Needed: 2,000 a year of the housing that holds a robot's shoulder drive and carries its upper arm at right angles to it. Datum: the crossing of drive axis z and arm axis x; mm.

- The drive slides in from -z as a 170 cartridge. It seats at z = -65.3 with twelve M6 screws on a 158 circle, 12.5 deep. Beyond, it is 136 across up to its board at z = 28.3, whose plugs must be reachable.
- A seal ring, 178 outside, presses into that bore and stops at z = -130.3.
- The arm's end meets the housing's face at x = 118.7 through a 0.15 friction shim. It is 145 across, with a 108 spigot 5 long and four 6 mm pins, 3 long, on a 122 circle. A 1.5 O-ring at the spigot's root seals against a chamfer in the port. A clamp with a 138 bore hooks 4.4 behind the housing's face, under a rubber band 17 wide that is centred on it.
- A snap-on lid will be drawn to suit: 2.4 thick, on 2 of squeezed foam, 0.8 proud.
- Bending at the arm: 738 N m often, 1,010 when a brake grabs. People work beside it; hose water.

Nothing passes beyond the corner here, so the housing is a plain elbow: two 178 mm cylinders joined by a blend that is nearly a ball outside and a small radius inside. That leaves no edge to hurt anyone.

Its hollow is wider than the 108 mm port, so it is gravity die cast in A356 round a sand core. The fits are machined and the skin powder coated. Walls are 6.5 mm round the hollow and 4 round the drive's bore, and the drive screws to a shelf 22 mm thick. On the arm's side the hollow's floor stops at z = -58.8, which leaves 6.5 above the drive's seat: if it dipped past the seat, to z = -71.2, only 2 mm would part it from the bore.

The lid sits on the outer corner, tilted 40° away from the arm, where a hand reaches the board's plugs. Lid and foam less the proud 0.8 need a rebate 3.6 deep, which leaves 2.9 mm of wall under a ledge 6.7 wide. Four cast pegs catch the lid's tabs.

At the arm the neck is 137 outside and 108 inside, with a modulus of 155,000 mm³. The full 1,010 N m gives 6.5 MPa. The 9 mm end wall behind it works harder, for it carries that moment across the 14 mm from neck to skin: reckoned as a plain cantilever, it sees 71 MPa at 1,010 N m and 52 at 738. So the casting must be heat-treated to T6, in which A356 yields at about 180 MPa and endures about 90.

The part in FreeCAD (millimetres):

```python
"""Shoulder housing, the large one of three sizes. The origin is the crossing of drive axis z and arm axis x."""

import FreeCAD as App
import Part
from FreeCAD import Vector
from math import cos, dist, radians, sin, sqrt, tan

r = 89  # outer radius of the housing
out = 141.3  # crossing of the axes to the output clamp
side = 118.7  # crossing of the axes to the side clamp
heel = 85  # outer corner of the elbow
throat = 13  # inner corner of the elbow
band = 17  # width of the black band
wall = 6.5
port_wall = 9  # end wall of a port
shelf_d = 144  # bore of the shelf that the drive is screwed to
shelf_t = 22
cap_t = 2.4
cap_proud = 0.8
ledge = 6  # seat of the cap's gasket
nose_w = 6  # width of the peg that a snap tab snaps over
catch = 1.5  # core and moulding together stray by 0.45
peg_h = 4
lip_d = 145  # lips of the clamp joint
port_lip = 4.4  # a port's lip is flat, and its mate's has the whole wedge
neck_d = 137
pilot_d = 108
pin = 6  # pins that clock a clamp joint; its friction carries the torque
shim = 0.15  # friction shim between the faces, for which the conical lip's face stands back
flange_t = 17  # output flange
gear_d = 170
gear_l = 51
gear_pcd = 158
gear_screw = (6, 55)
race_w = 30  # outer ring of the crossed roller bearing
brim_t = 4.5  # flexspline's brim
ring_pcd = 122
case_flange = 8
PORT_CHAMFER = 2.1
SLIP = 0.06  # clearance of pilots, on the diameter
PIN_PLAY, PIN_DEPTH = 0.1, 5
CORE_FILLET = 2
SEAL_RIM = 2.5
GEAR_SCREWS = 12
PINS = 4
PITCH = {2.5: 0.45, 3: 0.5, 4: 0.7, 5: 0.8, 6: 1, 8: 1.25}
CAP_SLANT = 40
EGG = [(1.13, 0), (1.0, 0.38), (0.6, 0.66), (0.15, 0.73), (-0.35, 0.63), (-0.68, 0.45), (-0.93, 0.2), (-1.02, 0)]
CAP_TABS = [(0.52, 0.615, 0.43), (-0.04, 0.665, 0.595)]  # along, across and height of a catch, in housing radii
GASKET_T = 2
CAP_PLAY = 0.7
PEG_RAMP = 30  # holds three times the gasket's push, and lets go when the lid is prised at its seam

# heights of the joint's parts above its output clamp
mouth = band / 2 + SEAL_RIM
gear_top = flange_t + gear_l
race_z = gear_top - brim_t - race_w
shelf = gear_top + case_flange

port_chamfer = PORT_CHAMFER - shim
rebate = cap_t + GASKET_T - cap_proud
gear_thread = race_z + gear_screw[1] - shelf + 2

CAP_PLANE = App.Placement(Vector(), App.Rotation(Vector(0, 1, 0), -CAP_SLANT))
side_port = App.Placement(Vector(side, 0, 0), App.Rotation(Vector(1, 0, 1), 180))


def polar(r, angle, z=0):
    return Vector(r * cos(radians(angle)), r * sin(radians(angle)), z)


def corners(profile):
    """A closed profile of (r, z); a third number chamfers that corner."""
    points = []
    for k, p in enumerate(profile):
        if len(p) == 3:
            for q in (profile[k - 1], profile[(k + 1) % len(profile)]):
                share = p[2] / dist(p[:2], q[:2])
                points.append((p[0] + (q[0] - p[0]) * share, p[1] + (q[1] - p[1]) * share))
        else:
            points.append(p)
    return points


def revolved(profile):
    """The solid of such a profile, revolved about z."""
    points = [Vector(x, 0, z) for x, z in corners(profile)]
    return Part.Face(Part.makePolygon(points + points[:1])).revolve(Vector(), Vector(0, 0, 1), 360)


def tapped(m, depth):
    """A blind tapped hole below z = 0, drilled three pitches deeper."""
    core, floor = (m - PITCH[m]) / 2, -depth - 3 * PITCH[m]
    return revolved([(0, 0), (m / 2, 0), (m / 2, -depth), (core, -depth), (core, floor), (0, floor - 0.36 * core)])


def pin_places():
    return [polar(ring_pcd / 2, k * 360 / PINS) for k in range(PINS)]


def screw_circle(pcd, count):
    return [polar(pcd / 2, (k + 0.5) * 360 / count) for k in range(count)]


def flat_lip(at=0):
    """A port's half of a clamp joint, from its face at z = at down to the edge of the band."""
    lip, neck = lip_d / 2, neck_d / 2
    return [(lip, at, 0.4), (lip, at - port_lip), (neck, at - port_lip), (neck, at - band / 2)]


def pin_sockets():
    """The holes below a port's face that the pins slip into."""
    r = (pin + PIN_PLAY) / 2
    socket = revolved([(0, 0), (r + 0.3, 0), (r, -0.3), (r, -PIN_DEPTH), (0, -PIN_DEPTH)])
    return [socket.translated(place) for place in pin_places()]


def blend(r, heel, throat, start, end):
    """A patch of the blend between two crossing cylinders; its radius runs from throat inside to heel outside."""
    half = (end - start) / 2
    surface = Part.BezierSurface()
    surface.increase(2, 2)
    for i, (angle, weight) in enumerate(((start, 1), (start + half, cos(radians(half))), (end, 1)), 1):
        p, y, _ = polar(r / weight, angle)
        c = (heel + throat) / 2 - (heel - throat) / 2 * p / r
        surface.setPole(i, 1, Vector(p, y, -p - c), weight)
        surface.setPole(i, 2, Vector(p, y, -p), weight * sqrt(0.5))
        surface.setPole(i, 3, Vector(p + c, y, -p), weight)
    return surface.toShape()


def leg(r, heel, throat, length):
    """The skin and end of the barrel along z, cut off where the blend begins."""
    mid, lean = (heel + throat) / 2, 1 - (heel - throat) / 2 / r
    w = 2 * r
    points = [Vector(-w, -w, lean * w - mid), Vector(w, -w, -lean * w - mid), Vector(w, -w, w), Vector(-w, -w, w)]
    beyond = Part.Face(Part.makePolygon(points + points[:1])).extrude(Vector(0, 2 * w, 0))
    barrel = Part.makeCylinder(r, length + r, Vector(0, 0, -length)).cut(beyond)
    return Part.makeCompound([f for f in barrel.Faces if isinstance(f.Surface, Part.Cylinder) or f.CenterOfMass.z < 0.01 - length])


def elbow_skin(length=2 * r, reach=2 * r, under=0):
    """The solid elbow, or the one that lies a given depth under its skin."""
    shape = (r - under, heel - under, throat + under)
    barrel = leg(*shape, length)
    port = leg(*shape, reach).rotated(Vector(), Vector(1, 0, -1), 180)
    skin = Part.makeCompound(barrel.Faces + port.Faces + [blend(*shape, angle, angle + 120) for angle in (0, 120, 240)])
    skin.sewShape()
    return Part.Solid(skin.Shells[0])


def egg_outline(inset, z):
    points = [Vector(r * a, r * b, 0) for a, b in EGG + [(a, -b) for a, b in EGG[-2:0:-1]]]
    outline = Part.BSplineCurve()
    outline.interpolate(Points=points, PeriodicFlag=True)
    edge = outline.toShape()
    # the knots of the outline lie at its points
    moved = [p + Vector(0, 0, inset).cross(edge.tangentAt(u)) + Vector(0, 0, z) for p, u in zip(points, outline.getKnots())]
    curve = Part.BSplineCurve()
    curve.interpolate(Points=moved, PeriodicFlag=True)
    return Part.Wire([curve.toShape()])


def egg(inset=0, low=0.2, high=1.4):
    """A prism on the cap's outline, square to the cap's plane; low and high are in housing radii."""
    prism = Part.Face(egg_outline(inset, low * r)).extrude(Vector(0, 0, (high - low) * r))
    return prism.transformed(CAP_PLANE.toMatrix())


def cap_catches():
    """Where the four tabs catch, on the cap's plane: y points outward from a tab's face, z = 0 is the peg's underside."""
    return [
        App.Placement(Vector(a * r, way * (b * r - ledge), h * r - peg_h), App.Rotation(Vector(0, 0, 1), 90 - 90 * way))
        for a, b, h in CAP_TABS
        for way in (1, -1)
    ]


def peg(length):
    """The cast nose that a tab snaps over."""
    ramp = catch * tan(radians(PEG_RAMP))
    profile = [(0, 0), (length, 0), (length, peg_h), (0, peg_h), (-catch, ramp + 0.6), (-catch, ramp)]
    points = [Vector(-nose_w / 2, y, z) for y, z in profile]
    return Part.Face(Part.makePolygon(points + points[:1])).extrude(Vector(nose_w, 0, 0))


def housing_room():
    """The cored hollow, from the shelf to the side port's end wall."""
    end, seat = side - band / 2 - port_wall, shelf - out
    room = elbow_skin(under=wall).common(Part.makeBox(end + 2 * r, 4 * r, 2 * r - seat, Vector(-2 * r, -2 * r, seat)))
    rim = [e for e in room.Edges if e.BoundBox.XMin > end - 0.01 and e.BoundBox.ZMax > seat + 1]
    room = room.makeFillet(CORE_FILLET, rim)
    top = shelf + shelf_t - out
    floor = shelf + wall - out  # on the port's side, a wall's thickness above the drive's seat
    return room.cut(revolved([(0, -3 * r), (2 * r, -3 * r), (2 * r, floor), (r - 2, floor, 2), (r - 2, top, 2), (0, top)]))


def pegs():
    nose = peg(0.17 * r + 4)
    inside = elbow_skin(under=wall - 1.2)
    return [nose.transformed((CAP_PLANE * place).toMatrix()).common(inside) for place in cap_catches()]


def cap_seat():
    """The rebate for cap and gasket, and the opening inside its ledge."""
    return [egg(-CAP_PLAY).cut(elbow_skin(under=rebate)), egg(ledge, low=0.22, high=1.3)]


def port_stub():
    return revolved([(0, 0), *flat_lip(), (0, -band / 2)])


def port_bores():
    """A port's pilot bore, H7, and its pin holes."""
    r, deep = pilot_d / 2, -band / 2 - port_wall - 1
    bore = revolved([(0, 0), (r + port_chamfer, 0), (r, -port_chamfer), (r, deep), (0, deep)])
    return [bore, *pin_sockets()]


def barrel_bore():
    """The gear's seat, H7, and the way through the shelf, from the mouth inward."""
    r, start, seat = (gear_d + SLIP) / 2, mouth - out, shelf - out
    return [(r + 0.8, start), (r, start + 0.8), (r, seat), (shelf_d / 2 + 0.5, seat), (shelf_d / 2, seat + 0.5), (shelf_d / 2, seat + shelf_t + 1)]


housing = elbow_skin(out - mouth, side - band / 2)
housing = housing.fuse(port_stub().transformed(side_port.toMatrix())).removeSplitter()
housing = housing.cut(housing_room())
for tool in cap_seat():
    housing = housing.cut(tool)
for nose in pegs():
    housing = housing.fuse(nose)
housing = housing.removeSplitter()

bore = barrel_bore()
housing = housing.cut(revolved([(0, bore[0][1]), *bore, (0, bore[-1][1])]))
for tool in port_bores():
    housing = housing.cut(tool.transformed(side_port.toMatrix()))

gear_seat = App.Placement(Vector(0, 0, shelf - out), App.Rotation(Vector(1, 0, 0), 180))
hole = tapped(gear_screw[0], gear_thread)
for place in screw_circle(gear_pcd, GEAR_SCREWS):
    housing = housing.cut(hole.translated(place).transformed(gear_seat.toMatrix()))

result = housing
Part.show(result)
```
